Each adhesive syringe on our dispenser is closed by a pressurised cap. We need the piece that pulls against the underside of the syringe's flange while the cap is screwed down from above.

The syringe is 30 mm outside. Its plastic flange is 42 mm long, 33 mm wide and 2.5 mm thick. The syringe goes in from above, point first. Two M3 screws come down from the cap, at (−24, 4) and (24, −4) from the syringe's axis, with x along the flange.

Air at up to 0.7 MPa acts on a 27.5 mm bore, which makes 416 N in all. Neighbouring syringes stand 68 mm away in x. Operators handle the piece at every syringe change, so it must be kind to fingers.

Quantity: 800 a year.

The 416 N comes through the flange and leaves through two screws, 208 N each. The yoke is therefore a flat ring in bending, and its thin places are beside the bore.

I mill it from 6061-T6 flat bar, 57 × 36 × 5 mm. In x that leaves 11 mm to the next yoke. The bore is 30.5 mm, so the syringe drops through freely, and the flange keeps as much seat as possible. A 0.5 mm lead-in at the top guides the point.

Across the bore 2.75 mm of metal remains on each side. If the flange presses evenly round its rim, the load acts about 10 mm from the axis. Then 208 × (24 − 10) = 2.9 N·m on a section modulus of 21.5 mm³ (23 mm³ less the rounded edges and the lead-in) gives about 135 MPa, roughly half the yield of 6061-T6.

That is the air alone. Tightening the screws bends the yoke in the same way: at a usual 1 N·m an M3 pulls about 1 / (0.2 × 0.003) = 1,700 N, eight times the air's share, and the yoke would stay bent. So the screws must be tightened with a torque driver set to 0.15 N·m. They then pull about 250 N each, which gives about 160 MPa. The air adds little to that, because the yoke gives far more than the flange it clamps.

The screws thread straight into the 5 mm, so there are no loose nuts to drop at a syringe change. The corners are cut off by 9 mm for the fingers. That alone is not enough, because it would leave the outer edges and the lower rim of the bore sharp. So they are rounded by 0.5 mm, which costs the thin section about 3% of its strength.

The part in OpenSCAD (millimetres):

```openscad
// Cap yoke.

$fn = 96;

LEAD_IN = 0.5;
EDGE_R = 0.5;  // on the edges that fingers meet
BARREL_D = 30;
CAP_W = 57;
CAP_D = 36;
CAP_PLATE_T = 5;
CAP_SCREWS = [[-24, 4], [24, -4]];
CAP_CORNER = 9;

ARC_STEP = 3.75;
eps = 0.01;

// Upright post with rounded ends, one for each corner of the plate
module corner_post() {
    rotate_extrude()
        polygon(concat(
            [for (a = [0 : ARC_STEP : 90])
                [EDGE_R * sin(a), EDGE_R * (1 - cos(a))]],
            [for (a = [90 : -ARC_STEP : 0])
                [EDGE_R * sin(a), CAP_PLATE_T - EDGE_R * (1 - cos(a))]]
        ));
}

module plate() {
    x = CAP_W / 2;
    y = CAP_D / 2;
    inset = EDGE_R * tan(22.5);

    hull()
        for (sx = [-1, 1], sy = [-1, 1]) {
            translate([sx * (x - EDGE_R), sy * (y - CAP_CORNER - inset), 0])
                corner_post();
            translate([sx * (x - CAP_CORNER - inset), sy * (y - EDGE_R), 0])
                corner_post();
        }
}

// Barrel bore with a lead-in on top and a rounded lower rim
module seat(d) {
    r = d / 2;
    rotate_extrude($fn = 192)
        polygon(concat(
            [[0, -eps], [r + EDGE_R, -eps]],
            [for (a = [0 : ARC_STEP : 90])
                [r + EDGE_R * (1 - sin(a)), EDGE_R * (1 - cos(a))]],
            [
                [r, CAP_PLATE_T - LEAD_IN],
                [r + LEAD_IN + eps, CAP_PLATE_T + eps],
                [0, CAP_PLATE_T + eps]
            ]
        ));
}

module tap(m, depth) {
    translate([0, 0, -eps])
        cylinder(d = m, h = depth + 2 * eps);
}

difference() {
    plate();
    seat(BARREL_D + 0.5);
    for (spot = CAP_SCREWS)
        translate(spot)
            tap(3, CAP_PLATE_T);
}
```
